- Carries a chain-tensioning sprocket on a swinging arm, outside the body of a small chain-driven vehicle; two per vehicle, 80 a year.
- Datum: outer face of the arm, on the sprocket's axis.
- Arm: 5 mm steel plate with a 12.2 mm hole. Its back slides on the vehicle's side, so nothing may stand out there.
- Bearing in the sprocket: bore 15 mm, 9 mm wide, inner ring 20.5 mm outside. Its middle must lie 13.6 mm from the arm, in line with the chain.
- Retention: an M8 × 16 screw and a 4 mm thick washer clamp the inner ring from the outer end.
- Load: at full swing the chain bends 47° round the sprocket, so 2 × 1,900 N × sin 23.5° = 1,500 N across the axis.
- Wet and gritty.

The post is welded to a steel arm, so it is S355, turned from bar at both ends.

A 12 mm spigot locates it in the arm's hole. The spigot is 4 mm long in a 5 mm plate, which leaves a 1 mm recess at the back for weld, and the arm still slides flat.

The body is 20 mm across: wide for stiffness, yet inside the 20.5 mm inner ring, so it can't rub the seal. It ends 9.1 mm from the arm, which puts the bearing's middle at 13.6 mm. The 15 mm seat is 8.5 mm long, half a millimetre short of the bearing, so the washer clamps the ring and not the post.

The screw reaches 11.5 mm into the post, and the M8 hole is 15 mm deep. The spigot is the weakest section: 1,500 N × 13.6 mm / 170 mm³ = 120 MPa, even if the shoulder gave no support. At the drilled seat it is about 22 MPa.

The part in CadQuery (millimetres):

```python
"""Rear idler post."""

import cadquery as cq

TOOTH_T = 7.2
CHAIN_GAP = 16
CHAIN_AT = [18.6 + k * (TOOTH_T + CHAIN_GAP) for k in range(2)]  # from the vehicle's side to the middle of each chain; this post serves the nearer one
IDLER_BORE = 15
IDLER_W = 9
IDLER_SPIGOT = 12
SLIDE_T = 5

reach = CHAIN_AT[0] - SLIDE_T

spigot, seat, shoulder = IDLER_SPIGOT / 2, IDLER_BORE / 2, reach - IDLER_W / 2
end = shoulder + IDLER_W - 0.5
post = (
    cq.Workplane("XZ")
    .polyline([
        (0, 1 - SLIDE_T), (spigot - 0.5, 1 - SLIDE_T), (spigot, 1.5 - SLIDE_T), (spigot, 0), (10, 0), (10, shoulder), (seat, shoulder),
        (seat, end - 0.5), (seat - 0.5, end), (0, end),
    ])
    .close()
    .revolve(360, (0, 0), (0, 1))
    .faces(">Z")
    .workplane(origin=(0, 0, end))
    .hole(8, 15)
)

result = post
```
